Two of these catching tools hang from the tip of a table-top fighting arm and hook under the opponent's arm. They lie one on the other under a single screw, and pupils turn them to different angles.

Taking the screw's centre as the datum:
- The screw is a #10 (4.83 mm).
- A cover plate presses on the front one down to 18 mm below the screw.
- The cover's skirt leaves 15.2 mm of width and 6.6 mm above the screw, and its sides end 3 mm below the screw, with a tool turned up to 13° inside it.
- The tips should reach at least 75 mm below the screw.
- The two must lie close at any angle between them.
- An opponent's push puts up to 0.8 N on the tips sideways in the tool's own plane, or 0.45 N square to it.
- 40,000 a year.

Two curved tools normally nest in one position only. I make the dish a body of revolution about the screw, so one fits on the other at any angle. Within 22 mm of the screw it stays flat, which gives the cover plate an even seat.

It is injection moulded in polystyrene, 2 mm thick, and the mould's parting follows the dish. The tips reach 87 mm below the screw. Four tines start 49 mm down, where the head is near its full width of 25.5 mm.

The stub is 9.5 mm wide and ends 5.5 mm above the screw, so it can turn 30° each way inside the skirt. A 5 mm hole clears the screw.

The bowl is sunk 0.4 mm, which leaves a raised rim round it. The push square to the fork is the worse one. At the neck, 20 mm down, 0.45 N × 67 mm / 4.1 mm³ gives 7.4 MPa, which polystyrene bears.

The part in build123d (millimetres):

```python
"""Fork."""

from build123d import *

FORK_T, FORK_L, FORK_TOP = 2, 87, 5.5
FORK_NECK_W, FORK_NECK_END = 9.5, 20
FORK_W, FORK_WIDEST = 25.5, 42
TINE_ROOT, TINE_GAP, TINE_PITCH, TIP_PITCH, TIP_W = 49, 2, 6.3, 5.2, 1.7
FORK_FLAT, FORK_DISH = 22, 4
RIM_W, RIM_H, GAP_RIM_W = 1.8, 0.4, 0.9  # the raised edge round the fork's bowl and between its tines
CLEAR_D = 5


def fork_dish(low, high):
    """A body of revolution about the fork's screw, between two heights over its back; any two forks nest at any angle."""
    rim, belly = FORK_L + 15, (FORK_FLAT + FORK_L) / 2
    with BuildPart() as dish:
        with BuildSketch(Plane.XZ):
            with BuildLine():
                for z in (low, high):
                    Line((0, z), (FORK_FLAT, z))
                    Spline((FORK_FLAT, z), (belly, z + FORK_DISH), (rim, z - FORK_DISH), tangents=[(1, 0), (1, -0.3)])
                Line((0, low), (0, high))
                Line((rim, low - FORK_DISH), (rim, high - FORK_DISH))
            make_face()
        revolve(axis=Axis.Z)
    return dish.part


def fork_plan():
    neck, half, gap, tip = FORK_NECK_W / 2, FORK_W / 2, TINE_GAP / 2, TIP_W / 2
    root, point = -TINE_ROOT - gap, tip - FORK_L
    with BuildSketch() as plan:
        with BuildLine() as right:
            CenterArc((0, FORK_TOP - neck), neck, 0, 90)
            Line((neck, FORK_TOP - neck), (neck, -FORK_NECK_END))
            Spline((neck, -FORK_NECK_END), (half, -FORK_WIDEST), tangents=[(0, -1), (0, -1)])
            SagittaArc((half, -FORK_WIDEST), (1.5 * TIP_PITCH + tip, point), 0.7)
            for x in (1.5 * TIP_PITCH, 0.5 * TIP_PITCH):
                CenterArc((x, point), tip, 180, 180)
            Line((1.5 * TIP_PITCH - tip, point), (TINE_PITCH + gap, root))
            CenterArc((TINE_PITCH, root), gap, 0, 180)
            Line((TINE_PITCH - gap, root), (0.5 * TIP_PITCH + tip, point))
            Line((0.5 * TIP_PITCH - tip, point), (gap, root))
            CenterArc((0, root), gap, 0, 90)
            mirror(right.line, Plane.YZ)
        make_face()
        Circle(CLEAR_D / 2, mode=Mode.SUBTRACT)
    return plan.sketch


def fork_bowl():
    """What lies sunk between the fork's rims."""
    neck, half, root = FORK_NECK_W / 2 - RIM_W, FORK_W / 2 - RIM_W, -TINE_ROOT - TINE_GAP / 2
    with BuildPart() as bowl:
        with BuildSketch():
            with BuildLine() as right:
                CenterArc((0, -FORK_NECK_END), neck, 0, 90)
                Spline((neck, -FORK_NECK_END), (half, -FORK_WIDEST - RIM_W / 2), tangents=[(0, -1), (0, -1)])
                Polyline((half, -FORK_WIDEST - RIM_W / 2), (half - RIM_H, root), (0, root))
                mirror(right.line, Plane.YZ)
            make_face()
            with Locations(*[(k * TINE_PITCH, root) for k in (-1, 0, 1)]):
                Circle(TINE_GAP / 2 + GAP_RIM_W, mode=Mode.SUBTRACT)
        extrude(amount=3 * FORK_DISH, both=True)
        add(fork_dish(FORK_T - RIM_H, 2 * FORK_T), mode=Mode.INTERSECT)
    return bowl.part


with BuildPart() as fork:
    extrude(fork_plan(), amount=3 * FORK_DISH, both=True)
    add(fork_dish(0, FORK_T), mode=Mode.INTERSECT)
    add(fork_bowl(), mode=Mode.SUBTRACT)

result = fork.part
```
